Two of a small quadcopter's four rotors need this two-blade propeller. It lifts when it turns clockwise, seen from above. The other two turn the opposite way, and whoever fits them must be able to tell the hands apart. The arms that carry this hand, A, bear one raised dot each, and those for the other, B, bear two.

The motor's shaft is 0.8 mm in diameter and stands 4.9 mm above the motor's face. A fixed cap round it reaches 0.9 mm above that face. The shaft is plain, and nothing else may hold the propeller on. It turns inside a duct of 47.6 mm.

At full throttle it should lift 0.21 N at 38,000 rpm, on 1 mN m of torque; the motor starts with 2.5 mN m. It will strike walls and fingers. Quantity: 120,000 a year.

Blades that hit fingers should bend, so I use polypropylene. Injection moulding gives the twist at no extra cost per piece.

The blades reach 20.4 mm from the axis, which leaves about 3.4 mm to the duct. They are up to 6.3 mm wide, and flatten from 29° near the hub to 11° at the tip. That keeps the pitch at 26 to 28 mm from 11 to 19 mm out.

At 38,000 rpm a blade of 0.07 g, centred 11 mm out, pulls with about 12 N. Over some 3 mm² at its root that is 4 MPa, which is low for polypropylene.

The bore is 0.75 mm on the 0.8 mm shaft, tight from its lead-in to its end. Only this grip holds the propeller, so the bore is kept to 0.03 mm each way. The hub is widest at the blades, 3.9 mm, and narrows both ways to leave a two-part mould. One raised dot on each blade marks the hand.

The model, in CadQuery:

```python
"""Propeller A. The hub's foot is z = 0; once fitted, it stands 1.6 mm above the motor's face."""

import math
import cadquery as cq

LEAD_IN = 0.4
MARK_D, MARK_H, MARK_PITCH = 0.6, 0.15, 1.2  # one dot on propellers A and on their arms, two for B
MARK_ON_BLADE = 4
HUB_D = 3.9
HUB_H = 5.4
HUB_DRAFT = 1  # the dome is no wider than the hub
PROP_BORE, PROP_BORE_DEPTH = 0.75, 3.4  # the usual bore for a 0.8 shaft, tight from its lead-in to its end
BLADE_Z = 2.9
BLADE_EDGE = 0.65
BLADE_ROWS = [  # radius, width in plan, angle, thickness
    (1.0, 2.6, 27, 1.3),
    (3.5, 4.0, 29, 1.1),
    (6.0, 5.3, 27, 1.0),
    (8.5, 6.0, 24, 1.0),
    (11.0, 6.3, 21, 0.95),
    (13.5, 6.1, 18, 0.95),
    (16.0, 5.5, 15, 0.9),
    (18.0, 4.6, 13, 0.9),
    (19.4, 3.4, 12, 0.85),
    (20.1, 2.2, 11, 0.8),
    (20.4, 1.0, 11, 0.75),
]


def slope(angle):
    return math.tan(math.radians(angle))


def marks(count, x, z):
    """The dots that tell a propeller's hand, in a row along x."""
    return (
        cq.Workplane("XY", origin=(x, 0, z))
        .rarray(MARK_PITCH, MARK_PITCH, count, 1)
        .circle(MARK_D / 2)
        .extrude(MARK_H, both=True)
    )


hand = -1

sections = []
for radius, width, angle, thick in BLADE_ROWS:
    half, rise, edge = width / 2, hand * width / 2 * slope(angle), BLADE_EDGE / 2
    # a round back over a nearly flat face
    back = [
        (-half, BLADE_Z - rise + edge),
        (hand * half / 4, BLADE_Z + hand * rise / 4 + 1.6 * (thick - BLADE_EDGE) + edge),
        (half, BLADE_Z + rise + edge),
    ]
    face = [
        (half, BLADE_Z + rise - edge),
        (0, BLADE_Z - 0.4 * (thick - BLADE_EDGE) - edge),
        (-half, BLADE_Z - rise - edge),
    ]
    section = cq.Workplane("YZ", origin=(radius, 0, 0)).bezier(back).lineTo(*face[0]).bezier(face).close()
    sections.append(section.val())
blade = cq.Solid.makeLoft(sections)

# the hub is widest at the blades
foot, dome = (HUB_D / 2 - height * slope(HUB_DRAFT) for height in (BLADE_Z, HUB_H - BLADE_Z))
prop = (
    cq.Workplane("XZ")
    .moveTo(0, 0)
    .lineTo(foot - LEAD_IN, 0)
    .lineTo(foot, LEAD_IN)
    .lineTo(HUB_D / 2, BLADE_Z)
    .lineTo(dome, HUB_H)
    .threePointArc((dome * math.sqrt(0.5), HUB_H + dome * math.sqrt(0.5)), (0, HUB_H + dome))
    .close()
    .revolve(360, (0, 0), (0, 1))
)

upright = cq.Edge.makeLine(cq.Vector(MARK_ON_BLADE, 0, 0), cq.Vector(MARK_ON_BLADE, 0, 2 * HUB_H))
back = max(vertex.Z for vertex in upright.intersect(blade).Vertices())
dots = marks(2 if hand > 0 else 1, MARK_ON_BLADE, back)
for turn in (0, 180):
    prop = prop.union(cq.Workplane(obj=blade).rotate((0, 0, 0), (0, 0, 1), turn))
    prop = prop.union(dots.rotate((0, 0, 0), (0, 0, 1), turn))

bore = PROP_BORE / 2
prop = prop.cut(
    cq.Workplane("XZ")
    .polyline([(0, 0), (bore + LEAD_IN, 0), (bore, LEAD_IN), (bore, PROP_BORE_DEPTH), (0, PROP_BORE_DEPTH)])
    .close()
    .revolve(360, (0, 0), (0, 1))
)

result = prop
```
